This is the lowest metal plate of a walking suit's right foot. Datum: the floor under the force sensor's axis; x outward, y rearward, z up.

- A rubber tread fills z 0 to 10 and is glued on.
- The sensor, 78 mm across, stands at z 20 with four M5 threads on a 60 mm circle, at 45° to the axes.
- The leg's side plate has its inner face at x 59, with M4 clearance holes at y -107, -97, 67 and 77, z 19.
- A shoe plate, 80 wide, y -158 to 108, has its underside at z 42. It needs a hard stop at toe and heel before it closes up by 5 mm.
- A key must reach two M5 shoe screws from below, at x ±7, y -90.

Stay within y -165 to 115 and 52 mm inward. The wearer may stand with 800 N on the toe's edge. Keep it light. Twenty a year.

The hard case is 800 N at the toe, 119 mm ahead of the sensor's edge: 95 N m in a plate only 10 mm thick. So it is milled from 7075-T6.

Pockets leave a 1 mm skin below, a 2 mm rim and two main ribs. The ribs widen with the bending moment, from 2 mm at the toe to about 15 at the sensor. At the sensor's edge the stress is about 140 MPa, and it is much the same further forward, so little metal idles.

Two lugs on the outer side reach x 59 and stand 16 mm high, which gives the side plate's M4 screws 7.5 mm of thread. Bars at toe and heel rise 18 mm and leave 4 mm under the shoe plate, so it lands before the sensor is overloaded.

The sensor's screws are countersunk from below, flush for the tread. Two 10 mm holes pass the shoe's screws and their key.

The part in CadQuery (millimetres):

```python
"""Right sole plate. Here outward is -X: the side plate's lugs end at x -59."""

from math import acos, sin, tan
import cadquery as cq

PITCH = {3: 0.5, 4: 0.7, 5: 0.8, 6: 1, 8: 1.25}
CLEAR = {3: 3.4, 4: 4.5, 5: 5.5, 6: 6.6, 8: 8.4}
ANKLE_OUT = 85
ANKLE_W = 28
SIDE_T = 10
SIDE_GAP = 2
SIDE_X = ANKLE_OUT - ANKLE_W / 2 - SIDE_GAP - SIDE_T
TOE, HEEL, SOLE_HALF = -158, 108, 48
TREAD_T = 10
SOLE_T = 10
SENSOR_T = 22
SENSOR_Z = TREAD_T + SOLE_T
SENSOR_D, SENSOR_PCD = 78, 60
SOLE_SKIN, SOLE_RIM, SOLE_RIB_X, OVERLOAD_GAP = 1, 2, 20, 4
SOLE_LUG_Y, SOLE_LUG_HIGH = (-102, 72), 16
SIDE_SCREWS = [(y + k, TREAD_T + 9) for y in SOLE_LUG_Y for k in (-5, 5)]
CLEAT_Y = -90
CLEAT_SCREWS = [(x, CLEAT_Y) for x in (-7, 7)]  # the two nuts of an SPD shoe


def level(z):
    """A horizontal workplane at height z."""
    return cq.Workplane("XY", origin=(0, 0, z))


def corner(before, at, after, r):
    """Start, middle and end of the arc that rounds a corner."""
    a, b = (before - at).normalized(), (after - at).normalized()
    half = acos(a.dot(b)) / 2
    return at + a * (r / tan(half)), at + (a + b).normalized() * (r / sin(half) - r), at + b * (r / tan(half))


def outline(work, points, r=0):
    """A closed polygon on a workplane; a point's third number, or r, rounds its corner."""
    flat = [cq.Vector(p[0], p[1], 0) for p in points]
    radii = [p[2] if len(p) > 2 else r for p in points]
    turns = [corner(flat[k - 1], p, flat[(k + 1) % len(flat)], radii[k]) if radii[k] else (p,) for k, p in enumerate(flat)]
    work = work.moveTo(turns[-1][-1].x, turns[-1][-1].y)
    for turn in turns:
        work = work.lineTo(turn[0].x, turn[0].y)
        if len(turn) > 1:
            work = work.threePointArc((turn[1].x, turn[1].y), (turn[2].x, turn[2].y))
    return work.close()


def both_sides(points):
    """Half an outline and its mirror image about the Y axis."""
    return [*points, *[(-p[0], *p[1:]) for p in reversed(points)]]


def tap(body, work, points, d, deep):
    """Blind tapped holes, drilled two pitches deeper."""
    thread = work.pushPoints(points).circle(d / 2).extrude(-deep)
    core = work.pushPoints(points).circle((d - PITCH[d]) / 2).extrude(-(deep + 2 * PITCH[d]))
    return body.cut(thread).cut(core)


SOLE = [(35, TOE, 8), (SOLE_HALF, TOE + 26, 12), (SOLE_HALF, HEEL - 16, 10), (32, HEEL, 10)]


def sole_rib(y):
    """Half the width of each main rib: it grows with the bending moment, from toe and heel to the sensor."""
    return max(1, (y - TOE - 20) / 13 if y < 0 else (HEEL - 10 - y) / 13)


def inner(y):
    return SOLE_RIB_X - sole_rib(y), y


def outer(y):
    return SOLE_RIB_X + sole_rib(y), y


def make_left_sole_plate():
    (front, rear), edge = SOLE_LUG_Y, SOLE_HALF - SOLE_RIM
    lugs = [p for y in SOLE_LUG_Y for p in ((SOLE_HALF, y - 10, 5.5), (SIDE_X, y - 10), (SIDE_X, y + 10), (SOLE_HALF, y + 10, 5.5))]
    plate = outline(level(TREAD_T), SOLE[:2] + lugs + both_sides(SOLE)[2:]).extrude(SOLE_T)
    plate = plate.union(
        level(TREAD_T)
        .pushPoints([((SOLE_HALF + SIDE_X) / 2, y) for y in SOLE_LUG_Y])
        .rect(SIDE_X - SOLE_HALF, 20)
        .extrude(SOLE_LUG_HIGH)
    )
    # the shoe plate lands on these before the sensor is overloaded
    plate = plate.union(
        level(SENSOR_Z)
        .pushPoints([(0, TOE + 1.5), (0, HEEL - 1.5)])
        .rect(44, 3)
        .extrude(SENSOR_T - OVERLOAD_GAP)
    )

    # pockets between the ribs
    pockets = [
        both_sides([inner(y0), inner(y1)])
        for y0, y1 in ((TOE + 3, front - 2), (front + 2, -SENSOR_D / 2), (SENSOR_D / 2 - 4, rear - 2), (rear + 2, HEEL - 3))
    ]
    pockets.append([(-14, -32), (14, -32), (14, 30), (-14, 30)])
    for corners in (
        [outer(TOE + 3), (34, TOE + 3), (edge, TOE + 27), (edge, front - 2), outer(front - 2)],
        [outer(front + 2), (edge, front + 2), (edge, -2), (SOLE_RIB_X + 8, -2), outer(-16)],
        [(SOLE_RIB_X + 7, 2), (edge, 2), (edge, rear - 2), outer(rear - 2), (SOLE_RIB_X + 7, 24)],
        [outer(rear + 2), (edge, rear + 2), (edge, HEEL - 17), (32, HEEL - 3), outer(HEEL - 3)],
    ):
        for s in (-1, 1):
            pockets.append([(s * x, y) for x, y in corners])
    for points in pockets:
        plate = plate.cut(outline(level(SENSOR_Z), points, 5.5).extrude(SOLE_SKIN - SOLE_T))

    underside = cq.Workplane(cq.Plane(origin=(0, 0, TREAD_T), xDir=(1, 0, 0), normal=(0, 0, -1)))
    plate = (
        plate.copyWorkplane(underside)
        .polarArray(SENSOR_PCD / 2, 45, 360, 4)
        .cskHole(CLEAR[5], 11.2, 90)
    )
    # the shoe's screws pass here
    plate = plate.cut(level(TREAD_T).pushPoints(CLEAT_SCREWS).circle(10 / 2).extrude(SOLE_T))
    return tap(plate, cq.Workplane("YZ", origin=(SIDE_X, 0, 0)), SIDE_SCREWS, 4, 7.5)


def make_right_sole_plate():
    return make_left_sole_plate().mirror("YZ")


result = make_right_sole_plate()
```
